On the front of a fume enclosure's filter housing (650 mm wide, 130 mm high), this casing holds the controls for a seated user and stops the lifted sash. From the middle of its lower rear edge, M4 screws come through the housing at 0 and 280 mm to each side, 11 and 108 mm up; flat plates close its ends; and the lifted sash's near face crosses the datum's level 48 mm forward, leaning away at 29 degrees, resting on two 10 mm rubber bumpers and pulled by a 30 N magnet on a bracket, all on this part. Inside goes a 130 x 64 mm board on five M3 supports 8 mm long, with three keys 6.8 mm across and 8.5 mm tall, two LEDs, two trimmers and a sounder, its plugs reaching back through a window in the housing; the yearly need is 400.

The casing is a wedge folded from 1.2 mm DC01 steel: 41 mm deep at the foot, 62 mm at the top and 119 mm high. Its face leans 10 degrees, looking slightly down toward a seated user. The foot stays 7 mm behind the lifted sash, and the sash leans away faster than the face, which leaves room for bumpers and bracket.

The back is open for the board and its plugs. Lips 18 mm high along its upper and lower edges hold six M4 clinch nuts, so no screw shows in front. The top front edge has a 20 mm radius.

The face is laser cut with five 4.2 mm holes for clinched board supports, 7.8 mm holes for the keys, 6 mm holes for LEDs and trimmers, and six 2 mm holes for the sounder. With 8 mm supports the keys stand only 0.5 mm proud, so a sleeve is unlikely to press them. End plates and bracket are welded on before powder coating.

The model, in build123d:

```python
"""Pod."""

from math import cos, radians, sin, tan
from build123d import *

SHEET = 1.21
BEND_R = 1.2
STANDOFF_HOLE = 4.2
CLINCH_HOLE = {3: 4.2, 4: 5.4, 6: 8.7}
POD_W = 640
POD_H = 119
POD_FOOT = 41
POD_LEAN = 10
POD_R = 20
POD_LIP = 18
POD_SCREW_Y, POD_SCREW_IN = (-280, 0, 280), 11
BOARD_UP = 55
BOARD_HOLES = [(-59, -26), (59, -26), (59, 26), (-59, 26), (0, -26)]
KEYS = [(-40, -8), (0, -8), (40, -8)]  # fan, lamp, mute
LEDS = [(-40, 14), (-28, 14)]  # flow good, flow low
TRIMMERS = [(-20, -8), (-54, 4)]  # fan speed and alarm limit, set through holes in the face
SOUNDER_AT = (40, 14)
KEY_D = 6.8
FORE = (1, 0, 0)


def facing(point, way):
    return Plane(point, z_dir=way).location


POD_FACE = Plane((POD_FOOT, 0, 0), x_dir=(0, 1, 0), z_dir=(cos(radians(POD_LEAN)), 0, -sin(radians(POD_LEAN))))
POD_SCREWS = [(y, z) for y in POD_SCREW_Y for z in (POD_SCREW_IN, POD_H - POD_SCREW_IN)]


def folded(points, radii=None, t=SHEET):
    """The section of a bent sheet, which lies to the left of the line through the points; radii are inside ones."""
    face = [Vector(p) for p in points]
    lefts = [Vector(a.Y - b.Y, b.X - a.X).normalized() for a, b in zip(face, face[1:])]
    back = [p + (a + b) * t / (1 + a.dot(b)) for p, a, b in zip(face, lefts[:1] + lefts, lefts + lefts[-1:])]
    with BuildSketch() as section:
        Polygon(*face, *back[::-1], align=None)
        for p, q, a, b, radius in zip(face[1:], back[1:], lefts, lefts[1:], radii or [round(t, 1)] * 4):
            outer, inner = (p, q) if a.cross(b).Z > 0 else (q, p)
            fillet(section.vertices().sort_by_distance(inner)[0], radius)
            fillet(section.vertices().sort_by_distance(outer)[0], radius + t)
    return section.sketch


POD_LINE = [(0, 0), (POD_FOOT, 0), (POD_FOOT + POD_H * tan(radians(POD_LEAN)), POD_H), (0, POD_H)]

with BuildPart() as pod:
    section = folded([(0, POD_LIP), *POD_LINE, (0, POD_H - POD_LIP)], [BEND_R, BEND_R, POD_R - SHEET, BEND_R])
    extrude(Plane.XZ * section, POD_W / 2 - SHEET, both=True)
    with Locations(*[facing((SHEET, y, z), FORE) for y, z in POD_SCREWS]):
        Hole(CLINCH_HOLE[4] / 2, SHEET)
    with BuildSketch(POD_FACE), Locations((0, BOARD_UP)):
        for places, d in ((BOARD_HOLES, STANDOFF_HOLE), (KEYS, KEY_D + 1), (LEDS + TRIMMERS, 6)):
            with Locations(*places):
                Circle(d / 2)
        with Locations(SOUNDER_AT), PolarLocations(4, 6):
            Circle(1)
    extrude(amount=-SHEET, mode=Mode.SUBTRACT)

result = pod.part
```
